Between a 6 mm ball and the spring that holds it shut, a valve's pilot stage needs a piece that keeps the two in line.

With the ball's centre as datum and the axis pointing to the spring, a 7 mm hole surrounds the ball and opens through a 140° coned floor into a 13 mm chamber. The chamber has its full diameter from 4.6 mm on. The spring's ground end stands at 9.1 mm. It is 12.5 mm outside and 7.5 inside, and presses with up to 424 N.

The ball lifts 0.6 mm. Oil that came through a 1.4 mm orifice must flow past freely into the chamber. A pin reaches 10.5 mm into the spring from its far end, and the spring gets as short as 19.7 mm, so stay clear of it. We need 3,000 a year.

The follower centres the ball, guides itself in the chamber and still lets the oil by. It is turned from 42CrMo4, then two flats are milled, and it is hardened to 50 HRC for the ball's contact.

A 6 mm nose enters the 7 mm hole and carries a 90° cup, 2.5 deep. The ball touches the cup at 4.2 mm diameter, inside its 5 mm mouth. Behind the nose the body widens as a cone that stays clear of the chamber's floor.

The guiding land is 12.8 mm in diameter and 3.6 long. Flats 11 mm apart open two passages of about 4.7 mm² each. The spring's end coil covers part of them, but some 3.4 mm² stays open in all, twice the orifice's area.

A stub 6.5 mm in diameter and 5 long centres the spring and leaves 4.2 mm to the opposite pin at the shortest length. Its root has an R0.5 fillet against quench cracks. The corner between nose and cone could crack in the same way if it were sharp, so it has R0.5 too. That fillet starts 0.4 mm past the end of the 7 mm hole, and stays clear of the hole and the chamber's floor.

The part in FreeCAD (millimetres):

```python
"""Ball follower. z = 0 is the nose's end face, 1.74 mm from the ball's centre, and z points to the spring."""

import math
import FreeCAD as App
import Part
from FreeCAD import Vector

BREAK = 0.2
EDGE = 0.5
QUENCH_R = 0.5  # at the roots of nose and stub
CHAMBER_D = 13
FOLLOWER_D, FOLLOWER_T, FOLLOWER_LAND, FOLLOWER_AF = 12.8, 7.4, 3.6, 11  # guided in the chamber; pilot oil drains past its flats
FOLLOWER_NOSE_D, FOLLOWER_NOSE_L = 6, 2.6
CUP_DEPTH, STUB_D, STUB_L = 2.5, 6.5, 5


def stub(d, root, tip, edge=EDGE):
    """The outline of a round that stands on a shoulder and is chamfered at its tip."""
    return [(d, root), (d, tip - math.copysign(edge, tip - root)), (d - 2 * edge, tip)]


def solid(outline):
    return [(0, outline[0][1]), *outline, (0, outline[-1][1])]


def spin(outline):
    """Revolves an outline of (diameter, z) about the Z axis."""
    points = [Vector(0, d / 2, z) for d, z in outline]
    section = Part.Face(Part.makePolygon(points + points[:1]))
    return section.revolve(Vector(0, 0, 0), Vector(0, 0, 1), 360)


def countersink(d):
    return Part.makeCone(d / 2, 0, d / 2)


def follower_outline():
    return (stub(FOLLOWER_NOSE_D, FOLLOWER_NOSE_L, 0, BREAK)[::-1] + stub(FOLLOWER_D, FOLLOWER_T - FOLLOWER_LAND, FOLLOWER_T, BREAK)
            + stub(STUB_D, FOLLOWER_T, FOLLOWER_T + STUB_L))


follower = spin(solid(follower_outline()))
roots = [e for e in follower.Edges
         if isinstance(e.Curve, Part.Circle)
         and any(abs(e.Curve.Radius - d / 2) < 1e-4 and abs(e.Curve.Center.z - z) < 1e-4
                 for d, z in ((FOLLOWER_NOSE_D, FOLLOWER_NOSE_L), (STUB_D, FOLLOWER_T)))]
follower = follower.makeFillet(QUENCH_R, roots)
follower = follower.cut(countersink(2 * CUP_DEPTH))
flats = Part.makeBox(CHAMBER_D, FOLLOWER_AF, FOLLOWER_T + STUB_L, Vector(-CHAMBER_D / 2, -FOLLOWER_AF / 2, 0))
follower = follower.common(flats).removeSplitter()

result = follower
Part.show(result)
```
